Beside the doorway of a 600 mm high indoor pet gate stands a post that the door latches to and the next panel hinges on. It rises from a sill whose top is 25 mm above the floor and which is 20 mm thick, on two 6 x 35 mm dowels 7 and 18 mm from the sill's end; nothing joins it at the top. All hardware is on its front face. Two hinges are centred 112 and 488 mm above the floor, with leaves reaching 11 mm in from the outer edge and three 2.5 x 16 mm screws each, 22.5 mm apart and 7.5 mm from that edge. Two latch keepers, 12 mm across, sit 140 and 510 mm above the floor, 7.5 mm from the doorway edge, on 2.5 x 20 mm screws that enter the wood by 14.3 mm. A dog pushing the door loads the upper keeper with 25 N. Yearly need: 20,000.

Keepers and hinge leaves overlap in height, so they must fit side by side. The leaf takes 11 mm, and the keeper's far rim lies 13.5 mm from the doorway edge. Together that is 24.5 mm, so the post is 25 mm wide.

It is spruce strip, 25 x 20 mm with 2 mm rounded edges, crosscut to 575 mm, which brings its top to 600 mm. It is painted white.

Only the lower end is bored, with two 6 mm holes, 11 mm apart and 19 mm deep. The top stays plain.

Eight pilot holes of 1.7 mm go into the front face: six for the hinges and two for the keepers. All are 16.5 mm deep, so one jig setting serves both screw lengths and 3.5 mm of wood remains behind.

The upper keeper is only 22 mm above the upper hinge's centre. Its 25 N therefore passes almost straight into the neighbouring panel, and hardly bends the post's foot.

CAD program (CadQuery, mm):

```python
"""Latch post. Its origin is at its middle, 312.5 mm above the floor; the front face is at -Y, the doorway edge at -X."""

import cadquery as cq

PANEL_H = 600
THICK = 20
FRAME_W, EDGE_R = 25, 2  # one moulded section for rails, stiles and posts
POST_L = PANEL_H - FRAME_W
DOWEL_D = 6
DOWEL_PITCH = 11
DOWEL_DEPTH = 19
HINGE_INSET = 112
HINGE_Z = (HINGE_INSET, PANEL_H - HINGE_INSET)
PILOT_D = 1.7
PILOT_DEPTH = 16.5
SCREW_EDGE, SCREW_ROW = 7.5, (-22.5, 0, 22.5)  # from the wood's edge, and along a leaf
LATCH_Z = (140, 510)


def hinge_pilots(side, mid):
    """(x, z) of the hinge screws along one edge of an upright whose middle is at height mid."""
    return [(side * (FRAME_W / 2 - SCREW_EDGE), z + dz - mid) for z in HINGE_Z for dz in SCREW_ROW]


POST_MID = FRAME_W + POST_L / 2

pilots = hinge_pilots(1, POST_MID) + [(SCREW_EDGE - FRAME_W / 2, z - POST_MID) for z in LATCH_Z]

dowel_holes = (
    cq.Workplane("XY", origin=(0, 0, -POST_L / 2))
    .rarray(DOWEL_PITCH, 1, 2, 1)
    .circle(DOWEL_D / 2)
    .extrude(DOWEL_DEPTH)
)
pilot_holes = (
    cq.Workplane("XZ", origin=(0, -THICK / 2, 0))
    .pushPoints(pilots)
    .circle(PILOT_D / 2)
    .extrude(-PILOT_DEPTH)
)

result = (
    cq.Workplane("XY")
    .box(FRAME_W, THICK, POST_L)
    .edges("|Z")
    .fillet(EDGE_R)
    .cut(dowel_holes)
    .cut(pilot_holes)
)
```
